Please design the car-side half of a gearmotor case, 80,000 a year, for dry indoor use with grease inside. Take the axle at the joint face as datum, with x toward the motor and z away from the wheel.

The 5.4 mm output shaft passes right through, carrying up to 12 N here. Its gear is 17.2 across, with a collar ending at z 8.1. A gear 18.9 across on the same shaft dips 0.3 past the joint. A 1.5 mm pin at x 11.25 ends at z 9.6; the gear on it is 14.7 across and ends at z 8.1.

A flat bracket leg bears on the back at z 10.3, pulled up by M3 bolts at (20.6, ±8.75). The motor is 20 across and 15 over flats, with its front at x 26. Its 6.15 mm nose stands out 1.6 mm from there, and its pinion, 6.2 across, runs from x 16.3 to 20.3. A strap with 5.3 mm windows, x 31 to 36.2, hooks on at z 8.6. The other half has 1.6 mm locating holes at (-8.6, ±8.6), and its two 1.9 mm tapping screws at (23.1, ±4.9) reach 5.9 deep.

The bracket fixes the depth at 10.3 mm; inside that, the half has to carry a shaft, a pin and half a motor. I mould it in ABS, which takes tapping screws, with 1.2 mm walls round the gears, 1.0 to 1.1 mm round the motor, and 0.6° of draft.

Bosses rise to z 8.2 round shaft and pin, which leaves the gears 0.1 mm of float. The shaft bore is 5.65 mm and bears over 1.8 mm, past its chamfer. At 12 N it sees 12 / (5.4 x 1.8) = 1.2 MPa, which suits greased plastic. The pin's hole is blind and stops at z 9.6, so the pin can't work out.

Two 1.5 mm pegs, 2 mm high, locate the halves. The corners behind them are cored from outside to avoid sink marks. The screws get 1.5 mm pilot holes 8.3 deep, longer than their reach. A lug on the motor neck takes the strap. A tab with a 2.6 mm hole stands out from the end away from the motor.

CAD program (FreeCAD, mm):

```python
"""Inner case."""

from math import cos, radians, tan

import FreeCAD as App
import Part
from FreeCAD import Vector

DRAFT = 0.6
WALL = 1.2
M3_CLEAR = 3.2
CASE_HALF, CASE_END, CASE_NOSE_R = 11.3, 25.8, 4
INNER_DEPTH = 10.3
NECK_END, NECK_R, NECK_FLAT = 37.3, 11.2, 8.6
LUG_X, LUG_L, LUG_W, LUG_H = 31, 4.6, 4.8, 0.9
TAB_W, TAB_T, TAB_HOLE = 5, 2.5, 2.6
BOLT_X, BOLT_PITCH = 20.6, 17.5  # TT gearmotor mounting holes
BOLTS = [(BOLT_X, s * BOLT_PITCH / 2) for s in (1, -1)]
CASE_SCREWS = [(23.1, s * 4.9) for s in (1, -1)]
PEGS, PEG_D, PEG_H = [(-8.6, s * 8.6) for s in (1, -1)], 1.5, 2
MOTOR_X = 26
CENTRES = 11.25
RUN = 0.2
PIN_D = 1.5
PIN_FOOT = -9.6
THRUST_IN = -8.2
SHAFT_D = 5.4
LEAD_IN = 0.3
CAN_D = 20
CAN_FLATS = 15
NOSE_D = 6.15
NOSE_L = 1.6
CREASE_R = 0.01  # least radius of a re-entrant corner


def pillar(d, z0, z1, at=((0, 0),), draft=0):
    """Round bosses or holes, d across at z0, narrowing toward z1 by the draft."""
    h = abs(z1 - z0)
    radii = (d / 2, d / 2 - h * tan(radians(draft)))[::1 if z1 > z0 else -1]
    shapes = []
    for x, y in at:
        base = Vector(x, y, min(z0, z1))
        shapes.append(Part.makeCone(*radii, h, base) if draft else Part.makeCylinder(d / 2, h, base))
    return Part.makeCompound(shapes)


def lead_in(d, z, way, at=((0, 0),)):
    """A 45 degree chamfer at the mouth of bores that run from z in this direction."""
    return pillar(d + 2 * LEAD_IN, z, z + way * 2 * LEAD_IN, at, 45)


def rib(x0, x1, y0, y1, z0, z1, draft=DRAFT):
    """A moulded rib or pocket with these sizes at z0, narrowing upward to z1."""
    lean = (z1 - z0) * tan(radians(draft))
    wedge = Part.makeWedge(x0, z0, -y1, -y1 + lean, x0 + lean, x1, z1, -y0, -y0 - lean, x1 - lean)
    return wedge.rotated(Vector(0, 0, 0), Vector(1, 0, 0), 90)


def both_sides(points):
    """A closed outline from its half above the x axis."""
    return [(x, -y) for x, y in points] + points[::-1]


def outline(points, z, inset, nose_r):
    """An anticlockwise outline moved inward, with its first and last corners rounded."""
    corners = []
    for i, (x, y) in enumerate(points):
        point = Vector(x, y, 0)
        before = (point - Vector(*points[i - 1], 0)).normalize()
        after = (Vector(*points[(i + 1) % len(points)], 0) - point).normalize()
        turn = before.cross(after).z
        half_angle = before.getAngle(after) / 2
        corner = point + (after - before) * (inset / turn) + Vector(0, 0, z)
        if turn < 0:
            r = CREASE_R + inset
        elif nose_r and i in (0, len(points) - 1):
            r = nose_r - inset
        else:
            r = 0
        trim = r * tan(half_angle)
        middle = corner + (after - before).normalize() * (r / cos(half_angle) - r)
        corners.append((r, corner - before * trim, middle, corner + after * trim))
    edges = []
    for i, (r, start, middle, end) in enumerate(corners):
        edges.append(Part.LineSegment(corners[i - 1][3], start).toShape())
        if r:
            edges.append(Part.Arc(start, middle, end).toShape())
    return Part.Wire(edges)


def drafted(points, height, nose_r=0):
    """A block that rises from this outline at z = 0 and narrows by the draft."""
    lean = height * tan(radians(DRAFT))
    return Part.makeLoft([outline(points, 0, 0, nose_r), outline(points, height, lean, nose_r)], True, True)


def flatted(d, flats):
    """A round bar along x with two flats, which face along z."""
    x = CASE_END - 1
    bar = Part.makeCylinder(d / 2, NECK_END, Vector(x, 0, 0), Vector(1, 0, 0))
    return bar.common(Part.makeBox(NECK_END, 2 * d, flats, Vector(x, -d, -flats / 2)))


def case_half(depth, thrust_z):
    """What both halves share; the joint face is z = 0 and the half rises from it."""
    inside, floor = CASE_HALF - WALL, depth - WALL

    neck_room = flatted(CAN_D + RUN, CAN_FLATS + RUN)
    neck_room = neck_room.common(rib(MOTOR_X - 0.1, 2 * NECK_END, -CAN_D, CAN_D, 0, NECK_FLAT))

    neck = flatted(2 * NECK_R, 2 * NECK_FLAT)
    neck = neck.common(rib(0, NECK_END, -CAN_D, CAN_D, 0, NECK_FLAT + 1))
    lug = [(LUG_X, NECK_FLAT), (LUG_X + LUG_L, NECK_FLAT), (LUG_X + LUG_L, NECK_FLAT + 0.2), (LUG_X + 1.5, NECK_FLAT + LUG_H), (LUG_X, NECK_FLAT + LUG_H)]
    lug = Part.makePolygon([Vector(x, -LUG_W / 2, z) for x, z in lug + lug[:1]])
    neck = neck.fuse(Part.Face(lug).extrude(Vector(0, LUG_W, 0)))

    half = drafted(both_sides([(-CASE_HALF, CASE_HALF), (CASE_END, CASE_HALF)]), depth, CASE_NOSE_R)
    rim = [e for e in half.Edges if e.CenterOfMass.z > depth - 0.01 and e.CenterOfMass.x < CASE_END - 1]
    half = half.makeFillet(0.5, rim)
    half = half.fuse(neck).removeSplitter()
    half = half.cut(neck_room)
    # gear room: it leaves solid corners for the pegs, the bolts and the screws
    half = half.cut(drafted(both_sides([(-inside, 4.4), (-4.4, inside), (BOLT_X - 2.7, inside), (BOLT_X - 2.7, 7), (BOLT_X, 3.5), (BOLT_X, 1.9), (CASE_END - WALL, 1.9)]), floor))
    nose_l = NOSE_L + 1.2
    half = half.cut(Part.makeCylinder(NOSE_D / 2 + 0.05, nose_l, Vector(MOTOR_X - 0.4 - nose_l / 2, 0, 0), Vector(1, 0, 0)))
    half = half.fuse(pillar(SHAFT_D + 2.8, floor, thrust_z, draft=DRAFT))
    half = half.fuse(pillar(PIN_D + 2, floor, thrust_z, [(CENTRES, 0)], DRAFT))
    half = half.cut(pillar(M3_CLEAR + 0.1, 0, depth, BOLTS, DRAFT))
    return half.removeSplitter()


case = case_half(INNER_DEPTH, -THRUST_IN)
case = case.cut(pillar(SHAFT_D + RUN + 0.05, 0, INNER_DEPTH))
case = case.cut(pillar(PIN_D + 0.05, 0, -PIN_FOOT, [(CENTRES, 0)]))
case = case.cut(lead_in(SHAFT_D + RUN, -THRUST_IN, 1))
case = case.cut(lead_in(PIN_D + 0.05, -THRUST_IN, 1, [(CENTRES, 0)]))
case = case.cut(pillar(1.5, 0, INNER_DEPTH - 2, CASE_SCREWS, DRAFT))
case = case.cut(pillar(1.8, INNER_DEPTH, 1.6, PEGS, DRAFT))
case = case.fuse(pillar(PEG_D, 0, -PEG_H, PEGS, 2))
tab = drafted(both_sides([(-CASE_HALF - TAB_W, TAB_W / 2), (0.5 - CASE_HALF, TAB_W / 2)]), TAB_T, 1.5)
case = case.fuse(tab).removeSplitter()
case = case.cut(pillar(TAB_HOLE, 0, TAB_T, [(-CASE_HALF - TAB_W / 2, 0)]))

result = case.removeSplitter()
Part.show(result)
```
